Inside the rotor of an orbital wheel motor, something must stop the cardan shaft from sliding out of mesh. The room is the rotor's splined socket, 35.5 mm across its tooth tips, which circles 3 mm off the motor's axis; from the hardened plate that closes the socket it is 24 mm to the cardan shaft's end when that shaft stands straight on its far stop, and the shaft should keep 1 to 3 mm of total float. At work the shaft is tilted by 1.5 degrees, and its flat ends are 36 mm across. The motor is filled through an 8 mm hole on the axis of that plate, which must stay open at every rotor position. It runs in oil under light end thrust only, and 1,200 are needed a year.

With only light thrust in oil, a plain ring will do: turned from C45, not hardened.

It is 22 mm long, which would leave a straight shaft 2 mm of float in all. The tilt takes 0.48 mm of that at the far stop, where the shaft touches 18 mm from its centre, and 0.45 mm at the ring, whose flat face ends at 16.95 mm. About 1.1 mm is left, just inside the range asked for, so the ring must not be turned longer than 22 mm.

The outside is 34.9 mm, 0.6 mm under the spline's tips, so it drops in by hand and rides round with the rotor. Its outer edges are broken by 0.5 mm to slip past the teeth.

The bore is set by the filling hole. The ring's centre can stand 3.3 mm off the axis, orbit and play together, so the hole's edge reaches 4 + 3.3 = 7.3 mm from the ring's centre. A 22 mm bore has a radius of 11 mm and never covers it. The remaining wall is 6.45 mm. The tilted shaft rubs only at the outer edge of its face, which will do under light thrust in oil.

CAD program (FreeCAD, mm):

```python
"""Cardan spacer. Rides in the rotor and keeps the cardan shaft in both splines."""

import FreeCAD as App
import Part
from FreeCAD import Vector

EDGE = 0.5  # broken edges and lead-ins
SOCKET_MINOR = 35.5
SPACER_D, SPACER_BORE, SPACER_L = SOCKET_MINOR - 0.6, 22, 22


def round_bar(d, start, end):
    return Part.makeCylinder(d / 2, end - start, Vector(0, 0, start))


spacer = round_bar(SPACER_D, 0, SPACER_L)
spacer = spacer.makeChamfer(EDGE, [e for e in spacer.Edges if isinstance(e.Curve, Part.Circle)])
spacer = spacer.cut(round_bar(SPACER_BORE, 0, SPACER_L))

result = spacer
Part.show(result)
```
